A drone's folding arm is locked by a hand lever that draws it against its stop and then stays shut by itself. Design the lever.

Datum: its hinge pin, 5 mm, held in a link whose cheeks are 30.5 mm apart. x runs along the shut lever toward the hand, y away from the arm. When shut, a hardened 6 mm catch pin lies at x = -12.9, y = 2.5, between lugs 14 mm apart. The arm's surface is at y = -16.5 and may serve as a stop. The lever opens by 65 degrees.

The draw on the catch pin is 2,300 N when shut, with 90 N at the hand. The link must not lift off the pin while the lever is shut. A rubber sleeve will be moulded to suit the outer 58 mm and must stay on. Rain, dust, daily use. 80,000 a year.

A lever with a cam profile, wanted 80,000 times a year, suits pressing from powder: the profile comes free. It is sintered steel, pressed in two levels, hardened to 50 HRC for the cam's line contact, and blackened.

The profile is 12 mm wide, to pass between the lugs. The hub is 30 mm long and bored 5.2 mm, so the pin bears at only about 15 MPa.

The cam has a radius of 7 mm, with its centre 3.2 mm from the hinge. Shut, it stands 11 degrees past centre, so the draw presses the lever's heel onto the arm. A finger reaches under the catch pin with 0.5 mm to spare and keeps the link from lifting.

The lever reaches 92 mm from its hinge and is 106.5 mm long overall. Where the 6 mm thick grip begins, 90 N at the tip gives about 75 MPa. A small barb near the end holds the sleeve.

The part in FreeCAD (millimetres):

```python
"""Lock handle."""

import FreeCAD as App
import Part
from FreeCAD import Vector

TUBE_OFFSET = 34  # the arm's axis, from the bolt that the arm folds on
ROOT_D = 57
LOCK_Y = 79
CATCH_D, CATCH_RISE, CAM_R, CAM_THROW, OVER_CENTRE = 6, 2.5, 7, 3, 1.2
HANDLE_L = 92
HANDLE_HALF = 6
GRIP_FROM = 34
HANDLE_HUB_D, HANDLE_HUB_HALF, HANDLE_BORE = 12.8, 15, 5.2


def post(at, d, z0, z1):
    """A round boss or hole of diameter d from z0 to z1."""
    return Part.makeCylinder(d / 2, z1 - z0, Vector(*at, z0))


def lock_handle_section():
    """Its cam passes over centre on the catch pin, a finger hooks behind the pin, a heel stops on the arm, and a barb keeps the sleeve on."""
    heel, hook = TUBE_OFFSET + ROOT_D / 2 - LOCK_Y, CATCH_RISE - CATCH_D / 2 - 0.3
    points = [(-2, 5), (-8, hook), (-14.5, hook - 0.3), (-14.5, -4.5), (-4, -8.2), (12, -8), (13.5, heel), (18.5, heel), (20, -5), (GRIP_FROM - 2, -2), (HANDLE_L, -2), (HANDLE_L, 3.4),
              (HANDLE_L - 8, 4.6), (HANDLE_L - 9, 4), (GRIP_FROM - 2, 4), (20, 5)]
    outline = Part.makePolygon([Vector(x, y, -HANDLE_HALF) for x, y in points + points[:1]])
    section = Part.Face(outline).extrude(Vector(0, 0, 2 * HANDLE_HALF))
    section = section.multiFuse([
        post((0, 0), HANDLE_HUB_D + 3.2, -HANDLE_HALF, HANDLE_HALF),
        post((-CAM_THROW, OVER_CENTRE), 2 * CAM_R, -HANDLE_HALF, HANDLE_HALF),
    ]).removeSplitter()
    uprights = [e for e in section.Edges if e.BoundBox.ZLength > HANDLE_HALF]
    corners = [min(uprights, key=lambda e: e.CenterOfMass.distanceToPoint(Vector(*at)))
               for at in ((-9.7, hook, 0), (12, -8, 0), (20, -5, 0))]
    return section.makeFillet(0.8, corners)


piece = lock_handle_section()
piece = piece.fuse(post((0, 0), HANDLE_HUB_D, -HANDLE_HUB_HALF, HANDLE_HUB_HALF)).removeSplitter()
piece = piece.cut(post((0, 0), HANDLE_BORE, -HANDLE_HUB_HALF, HANDLE_HUB_HALF))

result = piece.removeSplitter()
Part.show(result)
```
